Wire from a two-way junction passes through this part into the neck of a welding torch. Measure x forward along the torch axis.

- Behind: a hardened wire guide in two halves with a 60° conical nose, 5 mm wide at its tip, x 2.7. Its wire opening is 3 mm high and 3.4 mm wide. This part must centre it and hold it back.
- Around: a copper seat tapped M16x1 from x −1 to 8.
- In front: an 18 mm socket from x 8 to 24. The neck's hollow plug comes in round this part, and the neck's wire liner starts at x 24.
- Wire: steel, 0.8 to 1.6 mm, running at up to 25 m/min.
- Gas: 20 l/min must pass from behind into the socket.
- It is changed from the front with the torch on the robot, through a 17.6 mm opening. 200 a year, plus spares.

Running steel wire wears the bore, while the thread must stay tough. I turn the part from 16MnCr5 and case-harden only the wire way.

A 60° cone in the rear face, 7 mm wide at its mouth, seats on the nose. Screwing the M16x1 head in centres the two halves and clamps them. The head is 7 mm long and ends flush with the socket's floor. Thread, cone and funnel are cut in one chucking, so they share an axis.

The wire meets a 4.4 mm mouth, wider than the opening before it, which narrows to 2.5 mm by 8.8 mm depth. A 6 mm stem carries that bore to x 24, where the liner begins.

Six 2 mm holes through the head pass the gas, with 19 mm² together. The 7 mm hexagon stays inside their ring and takes a box spanner from the front.

CAD program (OpenSCAD, mm):

```openscad
/*
Outlet guide. Its cone centres and clamps the two-part wire guide behind it; a box spanner takes it out from the front.

z runs forward along the torch axis from the part's rear face, which lies at x 1.
*/

$fn = 96;
eps = 0.01;

LEAD = 0.5;  // lead-in chamfers
NECK_SOCKET_X = 8;
WIRE_BORE = 2.5;
FUNNEL = 60;
STEM_D = 6;
OUTLET_THREAD = 16;  // M16x1
OUTLET_X = 1;
OUTLET_L = 23;
OUTLET_AF = 7;
OUTLET_HEX_L = 6;
OUTLET_SEAT_D = 7;
OUTLET_MOUTH_D = 4.4;
OUTLET_FUNNEL_L = 8.8;
OUTLET_HOLES = [6, 2, 5.5];  // count, diameter, radius of the ring
OUTLET_HEAD_L = NECK_SOCKET_X - OUTLET_X;

function funnel_depth(mouth, d, angle = FUNNEL) = (mouth - d) / 2 / tan(angle / 2);

// A body of revolution about z from [diameter, z] points.
module turned(profile) {
    rotate_extrude()
        polygon([for (p = profile) [p[0] / 2, p[1]]]);
}

// What a ring of holes takes away, from z = 0 up.
module gas_holes(holes, length) {
    count = holes[0];
    d = holes[1];
    radius = holes[2];
    for (i = [0 : count - 1])
        rotate([0, 0, i * 360 / count])
            translate([radius, 0, -eps])
                cylinder(d = d, h = length + 2 * eps);
}

// z = 0 is the rear face; the wire runs toward +z.
function threaded_head(d, length) =
    [[d - 1.2, 0], [d, 0.6], [d, length - 0.6], [d - 1.2, length]];

function stem_profile(start, end) =
    [[STEM_D, start], [STEM_D, end - 0.3], [STEM_D - 0.6, end]];

corners = OUTLET_AF / cos(30) + 0.2;
nut = OUTLET_HEAD_L + OUTLET_HEX_L;

outside = concat(
    threaded_head(OUTLET_THREAD, OUTLET_HEAD_L),
    [[corners, OUTLET_HEAD_L], [corners, nut - LEAD], [corners - 2 * LEAD, nut]],
    stem_profile(nut, OUTLET_L)
);
inside = [
    [WIRE_BORE, OUTLET_L],
    [WIRE_BORE, OUTLET_FUNNEL_L],
    [OUTLET_MOUTH_D, funnel_depth(OUTLET_SEAT_D, OUTLET_MOUTH_D)],
    [OUTLET_SEAT_D, 0]
];

module outlet_hexagon() {
    circle(r = OUTLET_AF / 2 / cos(30), $fn = 6);
}

difference() {
    turned(concat(outside, inside));
    translate([0, 0, OUTLET_HEAD_L])
        linear_extrude(OUTLET_HEX_L + eps)
            difference() {
                circle(OUTLET_AF);
                outlet_hexagon();
            }
    gas_holes(OUTLET_HOLES, OUTLET_HEAD_L);
}
```
